Design the piece that ties the output of a robot's shoulder reducer to the turret's near cheek. All distances run along the shoulder axis from the arm's middle plane.

The reducer's output face stands at 50 mm, with a 32 mm centring bore, 5 deep, and nine M10 threads, 17 deep, on a 68 circle. The cheek is cast aluminium, bored 86 mm from 54 to 66. At 66 it has a flat seat inside a 116 mm recess, which is open outward to 95. The piece must go in and come out from that open side.

It passes 930 N m at peak, in both directions, without slip. Grease is pumped to the reducer through its centre from an M6 x 1 nipple, and none may leak at the output face. Yearly need: 300.

The hub is a stepped plug turned from bar: a 32 mm pilot for the reducer, an 86 mm nose for the cheek and a 113 mm flange, 10 mm thick, on the cheek's seat. Both pilots are cut in one chucking, because any offset would load the reducer's bearing.

Torque passes by friction. Nine M10 bolts at 34 mm radius carry 930 / (9 × 0.034) = 3.0 kN each, which at a friction of 0.15 asks for 20 kN of preload. The cheek is soft, so there I spread the load over seventeen M6 screws on a 100 circle: 1.1 kN each, or 7.3 kN of preload. The eighteenth place takes a 6 mm dowel that clocks the hub.

High preload under the heads is why I use 7075-T6. An O-ring groove in the nose face surrounds the central grease hole.

CAD program (build123d, mm):

```python
"""Shoulder hub."""

import math
from build123d import *

SHOULDER_X, SHOULDER_Z = 107, 352  # axis 2, from axis 1 and the floor
LEAD = 0.5  # lead-in chamfers
PLAY = 0.04
PITCH = {2.5: 0.45, 3: 0.5, 4: 0.7, 5: 0.8, 6: 1, 8: 1.25, 10: 1.5, 16: 2}
CLEARANCE = {2.5: 2.9, 3: 3.4, 4: 4.5, 5: 5.5, 6: 6.6, 8: 9, 10: 11}
COUNTERBORE = {2.5: 5.5, 3: 6.5, 4: 8, 5: 10, 6: 11, 8: 15, 10: 18}
O_CORD, O_GROOVE = 2, (2.7, 1.5)  # O-rings, and the width and depth of their grooves
GREASE_THREAD = 5.5
HUB_D = 113
HUB_NOSE = 86
HUB_PCD = 100
HUB_SEAT_Y = 66
HUB_PIN = (6, 20)
LIFT_OUTPUT_PCD = 68
LIFT_PILOT = 32
LIFT_BOLTS = 9
HUB_O_RING = 40
LIFT_Y = dict(output=-50, flange=-36, seat=-18, body=2, rear=14, wall=16, motor=24)


def polar(r, angle, x=0, y=0):
    return x + r * math.cos(math.radians(angle)), y + r * math.sin(math.radians(angle))


def bolt_circle(pcd, count, first=0):
    return [polar(pcd / 2, first + 360 * k / count) for k in range(count)]


def turned_to(points, angle, x=0, y=0):
    """Points of a plane, turned by angle and laid at x, y."""
    return [polar(v, angle + 90, *polar(u, angle, x, y)) for u, v in points]


def on_z(points, z, out=1):
    """Places on a face square to z; the z of each place points out of the face."""
    return [Plane((x, y, z), x_dir=(1, 0, 0), z_dir=(0, 0, out)).location for x, y in points]


def on_y(points, y, out):
    return [Plane((x, y, z), x_dir=(1, 0, 0), z_dir=(0, out, 0)).location for x, z in points]


def outline(points):
    """A polygon; a third number rounds that corner."""
    with BuildSketch() as sketch:
        with BuildLine():
            Polyline(*[p[:2] for p in points], close=True)
        make_face()
        for x, y, r in (p for p in points if len(p) > 2 and p[2]):
            fillet(sketch.vertices().sort_by_distance((x, y, 0))[0], r)
    return sketch.face()


def chamfered(profile):
    """A turned profile of (r, z), with a chamfer at each corner that has a third number."""
    points = []
    for before, (r, z, *size), after in zip(profile[-1:] + profile[:-1], profile, profile[1:] + profile[:1]):
        for other in (before, after) if size else ():
            share = size[0] / math.hypot(other[0] - r, other[1] - z)
            points.append((r + (other[0] - r) * share, z + (other[1] - z) * share))
        if not size:
            points.append((r, z))
    return points


def lathe(profile, on=Plane.XY, mode=Mode.ADD, rounded=False):
    """Revolves (r, z) about the normal of on; third numbers are chamfers, or radii if rounded."""
    face = outline(profile if rounded else chamfered(profile))
    revolve(on.location * (Plane.XZ * face), Axis(on.origin, on.z_dir), mode=mode)


def bore_all(places, profile):
    cutter = Solid.revolve(Plane.XZ * outline(profile), 360, Axis.Z)
    add([place * cutter for place in places], mode=Mode.SUBTRACT)


def drilled(places, d, depth, above=0):
    bore_all(places, [(0, above), (d / 2, above), (d / 2, -depth), (0, -depth)])


def grease_ports(places, depth):
    """An M6 thread, whose core drill goes on into the grease room."""
    drilled(places, 6 - PITCH[6], depth)
    drilled(places, 6, GREASE_THREAD + 2, above=1)


def cleared(places, m, depth, head=0, above=0):
    """Clearance holes, counterbored head deep."""
    r, wide = CLEARANCE[m] / 2, COUNTERBORE[m] / 2
    mouth = [(wide, above), (wide, -head), (r, -head)] if head else [(r, above)]
    bore_all(places, [(0, above), *mouth, (r, -depth), (0, -depth)])


def o_groove(bore):
    """Inner and outer radius of the groove for an O-ring in a face."""
    return (bore + O_CORD - O_GROOVE[0]) / 2, (bore + O_CORD + O_GROOVE[0]) / 2


def face_groove(place, bore):
    (r0, r1), deep = o_groove(bore), O_GROOVE[1]
    lathe([(r0, 0), (r0, -deep), (r1, -deep), (r1, 0)], Plane(place), Mode.SUBTRACT)


SHOULDER = (SHOULDER_X, SHOULDER_Z)
HUB_END_Y = HUB_SEAT_Y + 10
HUB_DOWEL, *HUB_SCREWS = on_y(turned_to(bolt_circle(HUB_PCD, 18), 0, *SHOULDER), -HUB_END_Y, -1)
HUB_PORT = on_y([SHOULDER], -HUB_END_Y, -1)[0]
HUB_BOLTS = on_y(turned_to(bolt_circle(LIFT_OUTPUT_PCD, LIFT_BOLTS), 0, *SHOULDER), -HUB_END_Y, -1)


def shifted(place, features):
    return [place * feature for feature in features]


def fit(d, play=PLAY):
    """The radius of a pilot that slips into a seat of diameter d."""
    return (d - play) / 2


HUB_NOSE_END = -LIFT_Y["output"]  # the hub's z is the distance from the arm's middle plane
SHOULDER_HUB = [(0, HUB_NOSE_END - 4), (fit(LIFT_PILOT), HUB_NOSE_END - 4, LEAD), (fit(LIFT_PILOT), HUB_NOSE_END), (fit(HUB_NOSE), HUB_NOSE_END, 1), (fit(HUB_NOSE), HUB_SEAT_Y),
                (HUB_D / 2, HUB_SEAT_Y), (HUB_D / 2, HUB_END_Y, LEAD), (0, HUB_END_Y)]
HUB_PLACE = Plane((SHOULDER_X, 0, SHOULDER_Z), x_dir=(1, 0, 0), z_dir=(0, -1, 0)).location

with BuildPart() as hub:
    lathe(SHOULDER_HUB)
    cleared(shifted(HUB_PLACE.inverse(), HUB_SCREWS), 6, 10)
    cleared(shifted(HUB_PLACE.inverse(), HUB_BOLTS), 10, HUB_END_Y - HUB_NOSE_END)
    drilled([HUB_PLACE.inverse() * HUB_DOWEL], HUB_PIN[0], HUB_END_Y - HUB_SEAT_Y)
    face_groove(on_z([(0, 0)], HUB_NOSE_END, -1)[0], HUB_O_RING)
    grease_ports([HUB_PLACE.inverse() * HUB_PORT], HUB_END_Y - HUB_NOSE_END + 4)

result = hub.part
```
